A plastic housing hangs under a robot's outer arm round the turning tool spindle, and this part seals its rim against the flat painted casting, so that air from inside does not reach the clean room. Seen from the spindle's axis, the rim follows a circle of 44 mm radius and runs along tangents from one of 42.5 mm into a lobe of 25 mm radius at x −93, its wall is 2.5 mm thick, and screw ears of 6 mm radius stand at (0, ±49) and (−72, ±36). Twelve M3 threaded holes, closed higher up by their screws, open in the casting's face on a 42 mm radius round the spindle. Steel sleeves 6 mm across in the ears hold the gap at 1 mm; the spindle inside is 74 mm across, an 18 mm vent at x −69 must stay open, alcohol is used for wiping, and 400 a year are needed.

The sleeves fix the gap, so the seal must be soft enough to fill 1 mm without bending the plastic rim between its four screws. Closed-cell EPDM foam does that, and air cannot creep through its cells.

- It is cut flat by laser from 1.5 mm sheet, so no mould is needed. The gap squeezes it by a third.
- The band is 4.5 mm wide: the 2.5 mm wall plus 2 mm inside it, so the wall still lands on foam if the strip is laid a little off.
- Its inner radius round the spindle is then 39.5 mm, which leaves 2.5 mm to the turning part, and the vent stays open.
- The foam covers the ears as well, with 6.2 mm holes for the sleeves. Once pushed in, they keep it in place, so it needs no glue.

The casting's M3 holes reach out to 43.5 mm. Left open, they leave only 0.5 mm of squeezed foam outside them where the rim is round, instead of 2.5 mm, and a housing that sits slightly off can leak there. A wider band doesn't help, as only the wall squeezes it. So once the holes' screws are in, every mouth under the foam is filled with epoxy paste, 3 mm deep and flush with the casting, and the gasket goes on when that has set. The screws end 5 mm up, so the epoxy stays 2 mm clear of them and they can still be taken out.

CAD program (build123d, mm):

```python
"""Teal gasket."""

from math import acos, cos, degrees, radians, sin
from build123d import *

def polar(r, angle, z=0):
    return (r * cos(radians(angle)), r * sin(radians(angle)), z)


def both_sides(spots, z):
    return [(x, side * y, z) for x, y in spots for side in (1, -1)]


FOAM_T = 1.5
LIMITER_HOLE = 6.2
TEAL_R = 44
LOBE_X = -93
LOBE_R = 25
LOBE_ROOT = 42.5
TEAL_EARS = [(0, 49), (-72, 36)]
EAR_R = 6
TEAL_GASKET_W = 4.5  # the casting's M3 mouths under it are first filled flush with epoxy


def link_plan(r0, r1, length, z=0):
    """Two circles and their tangents."""
    lean = degrees(acos((r0 - r1) / abs(length)))
    way = 1 if length > 0 else -1
    (a, b, _), (c, d, _) = polar(r0, lean), polar(r1, lean)
    with BuildSketch(Plane.XY.offset(z)) as plan:
        with BuildLine():
            ThreePointArc((way * a, b), (-way * r0, 0), (way * a, -b))
            Line((way * a, -b), (length + way * c, -d))
            ThreePointArc((length + way * c, -d), (length + way * r1, 0), (length + way * c, d))
            Line((length + way * c, d), (way * a, b))
        make_face()
    return plan.sketch


def teal_ears():
    with BuildSketch() as ears:
        for x, y in TEAL_EARS:
            with Locations((x, 0)):
                SlotCenterToCenter(2 * y, 2 * EAR_R, rotation=90)
    return ears.sketch


with BuildPart() as gasket:
    with BuildSketch():
        add(teal_ears())
        for inset, mode in ((0, Mode.ADD), (TEAL_GASKET_W, Mode.SUBTRACT)):
            Circle(TEAL_R - inset, mode=mode)
            add(link_plan(LOBE_ROOT - inset, LOBE_R - inset, LOBE_X), mode=mode)
        with Locations(*both_sides(TEAL_EARS, 0)):
            Circle(LIMITER_HOLE / 2, mode=Mode.SUBTRACT)
    extrude(amount=FOAM_T)

result = gasket.part
```
